- A microplate carrier hangs on its slide by a rod that can move endways. This part fixes the carrier's position from front to rear.
- Datum: an M3 thread in the carrier's seat. The slide's M3 thread lies 17 mm behind it, in a seat at the same height.
- The carrier's seat is 10 mm wide and ends 5 mm behind the datum. The slide's seat begins at 12 mm.
- A carrier wall stands 6 mm in front of the datum, and a step in the slide 28 mm behind it.
- The distance must be adjustable by 1.5 mm either way, to bring the wells under the needles.
- Two pads, 126 mm in front of the datum, must stay on their strip when it lies 0.4 mm high or low.
- Load: 100 N, forwards or rearwards.
- Buffer drips and 70% ethanol.
- Yearly need: 500.

This part has to be stiff from front to rear and soft up and down, so it is a flat leaf, laser-cut from 0.5 mm stainless sheet.

Between the two seats 7 mm of it is free. If the pads rise 0.4 mm, the leaf turns by about 0.003 rad. Stiffness grows with the cube of thickness, so a 2 mm link would push back 64 times as hard and could lift a pad off the strip.

Lengthways, the weakest section is beside the slot: (7.5 - 3.4) x 0.5 = 2.05 mm2. The 100 N load gives 49 MPa there, which 304 carries easily.

The front end has a round 3.4 mm hole. The rear end has a slot with 8 mm between its end centres, which covers the adjustment. The leaf is 28 mm long and fits between the carrier's wall and the slide's step.

The model, in build123d:

```python
"""Link. The origin lies 73 mm in front of the datum, level with the seats; y runs to the rear."""

from build123d import *

CUT = Mode.SUBTRACT
LINK_Y = (73, 90)
LINK_T = 0.5  # the link flexes up and down, so that rod and pads alone carry the carrier

with BuildPart() as link:
    with BuildSketch():
        with Locations((0, sum(LINK_Y) / 2 + 1)):
            RectangleRounded(7.5, LINK_Y[1] - LINK_Y[0] + 11, 1.5)
        with Locations((0, LINK_Y[0])):
            Circle(1.7, mode=CUT)
        with Locations((0, LINK_Y[1] - 2.5)):  # sets the nest under the needle rows
            SlotCenterToCenter(8, 3.4, rotation=90, mode=CUT)
    extrude(amount=LINK_T)

result = link.part
```
